Two of these tie the left and right legs of a spraying drone together, so that the legs don't spread on landing. Each end plugs into a fitting on a leg.

With the left end as datum:

- The fittings' stops are 535 mm apart. Each takes 18 mm of the tube in a 25.2 mm bore that closes on 25 mm.
- An M4 bolt crosses each fitting horizontally, at 10 and 525 mm.
- Small clips for plugs, of 25.1 mm bore, sit anywhere between.

A hard landing on one skid pulls with about 230 N. The tube also makes a handy grip: someone tipping the full aircraft lifts with 310 N at its middle. It gets wet with pesticide and is hosed clean. Yearly need: 400.

Lifting by hand loads this tube far more than landing does. Taken as a simple beam, 310 N at the middle of 535 mm gives 41 N m. A 25 x 1 tube has a section modulus of 435 mm³, so it sees 95 MPa. 6061-T6 yields above 240, and a thicker wall would only add weight.

The landing pull of 230 N bears on both walls at one M4 bolt: 230 / (2 x 4 x 1) = 29 MPa.

It is sawn square to 535 mm from stock tube, which the fittings and clips fit as it comes. One 4.2 mm hole is drilled across at 10 mm from each end, 0.2 over the bolt. Then it is anodised. Both ends are alike, so it can't be fitted the wrong way round.

The model, in CadQuery:

```python
"""Upper cross tube."""

import math
import cadquery as cq

TUBE_WALL = 1
LEG_LEAN = 17
SKID_X = 378
SKID_Z = 33
CROSS_D = 25
UPPER_Z = 329
TEE_STOP = 20
TEE_BOLT = 30
TEE_THREAD = 4
TUBE_BOLT_PLAY = 0.2


def tan(degrees):
    return math.tan(math.radians(degrees))


def leg_x(z):
    return SKID_X - (z - SKID_Z) * tan(LEG_LEAN)


def cross_length(z):
    return 2 * (leg_x(z) - TEE_STOP)


d = CROSS_D
wall = TUBE_WALL
length = cross_length(UPPER_Z)
inset = TEE_BOLT - TEE_STOP

tube = cq.Workplane("YZ").circle(d / 2).circle(d / 2 - wall).extrude(length)

holes = (
    cq.Workplane("XZ")
    .pushPoints([(inset, 0), (length - inset, 0)])
    .circle((TEE_THREAD + TUBE_BOLT_PLAY) / 2)
    .extrude(d, both=True)
)

result = tube.cut(holes)
```
